A pushrod moves each of a drone's two elevators through this part, which forms the elevator's inner end and is made 400 times a year, the same for left and right. With y aft of the hinge line and z up from it, the elevator is the rear of a symmetrical tail section, 182 mm long and 20 mm thick, ending at y = 42; its foam stops 9.5 mm short of the fixed tailplane's edge and offers a tongue 12 mm long and 5 mm high, from y = 6 to 18. The servo's shaft is at y = -85, z = -1.5, with the rod on a 17 mm arm pointing down; the rod's fork is 2.3 mm wide with a 1.6 mm pin, the servo can push with 13 N, and the elevator turns 20 degrees each way behind the fixed tailplane, which ends at y = -1.

A horn stuck into thin foam would work loose, so I make it a cap over the elevator's whole end. Sintered PA12 gives cap and lever in one piece.

The cap is 8 mm wide, which leaves 1.5 mm to the tailplane. It stands 0.2 mm proud of the tail section. A slot through it takes the tongue with 0.1 mm of glue all round, so the torque of 13 × 18.5 = 240 N mm goes into the tongue's form as well as the glue.

The eye lies straight below the hinge at z = -18.5, level with the hole in the servo's arm. The rod then runs parallel to the chord, and the elevator moves nearly as far as the servo.

The lever is 2 mm thick for the 2.3 mm fork and 18 mm long where it leaves the cap. Its eye is 6 mm across with a 1.8 mm hole. The cap's nose slopes back 24 degrees to clear 20 degrees of throw.

The part in CadQuery (millimetres):

```python
"""Elevator horn. Caps the elevator's inner end. The hinge line lies at y = 980, z = 0; y runs aft and z up."""

import math
import cadquery as cq

TAILPLANE = (13, 840, 1022, 20, 0)
TRAILING_EDGE = 3.2
GLUE = 0.1  # bond line
HINGE_GAP = 1
ELEVATOR_HINGE = (980, 0)
ELEVATOR_CAP, ELEVATOR_TONGUE = 8, (986, 998)
SERVO_ARM = 17
ELEVATOR_SERVO_Z = -1.5


def ordinate(s, thickness, side, edge=TRAILING_EDGE):
    """Height of an aerofoil's upper (1) or lower (-1) face at the share s of its chord."""
    half = 5 * thickness * (0.2969 * math.sqrt(s) - 0.126 * s - 0.3516 * s ** 2 + 0.2843 * s ** 3 - 0.1036 * s ** 4)
    return side * (half + edge * s / 2)


def bevelled_nose(hinge, bevel=24):
    """The section behind a hinge line that a control surface keeps."""
    y, z = hinge[0] + HINGE_GAP, hinge[1]
    back = y + 28 * math.tan(math.radians(bevel))
    return [(y, z + 2), (y, z - 2), (back, z - 30), (y + 90, z - 30), (y + 90, z + 30), (back, z + 30)]


def horn_blade(eye, root, z):
    """A blade from root (two stations at height z) down to the clevis eye."""
    y, low = eye
    corners = [(root[0], z), (y - 1, low + 2.3), (y + 1, low - 2.8), (root[1], z)]
    return (
        cq.Workplane("YZ").polyline(corners).close().extrude(1, both=True)
        .union(cq.Workplane("YZ").center(y, low).circle(6 / 2).extrude(1, both=True))
        .cut(cq.Workplane("YZ").center(y, low).circle(1.8 / 2).extrude(2, both=True))
    )


def tail_section(width, grow=0.0):
    _, lead, trail, thickness, _ = TAILPLANE
    lead, thickness, edge = lead - grow, thickness + 2 * grow, TRAILING_EDGE + 2 * grow
    shares = [(1 - math.cos(k * math.pi / 20), -1 if k > 0 else 1) for k in range(-10, 11)]
    points = [(lead + s * (trail - lead), ordinate(s, thickness, side, edge)) for s, side in shares]
    return (
        cq.Workplane("YZ")
        .spline(points, parameters=list(range(21)))
        .close()
        .extrude(width / 2, both=True)
    )


y = ELEVATOR_HINGE[0]
nose = cq.Workplane("YZ").polyline(bevelled_nose(ELEVATOR_HINGE)).close().extrude(ELEVATOR_CAP / 2 + 1, both=True)
tongue = cq.Workplane("XY", origin=(0, sum(ELEVATOR_TONGUE) / 2, 0)).box(
    ELEVATOR_CAP + 2, ELEVATOR_TONGUE[1] - ELEVATOR_TONGUE[0] + 2 * GLUE, 5 + 2 * GLUE
)

result = (
    tail_section(ELEVATOR_CAP, grow=0.2)
    .intersect(nose)
    .union(horn_blade((y, ELEVATOR_SERVO_Z - SERVO_ARM), (y + 4, y + 22), -3.5))
    .cut(tongue)
)
```
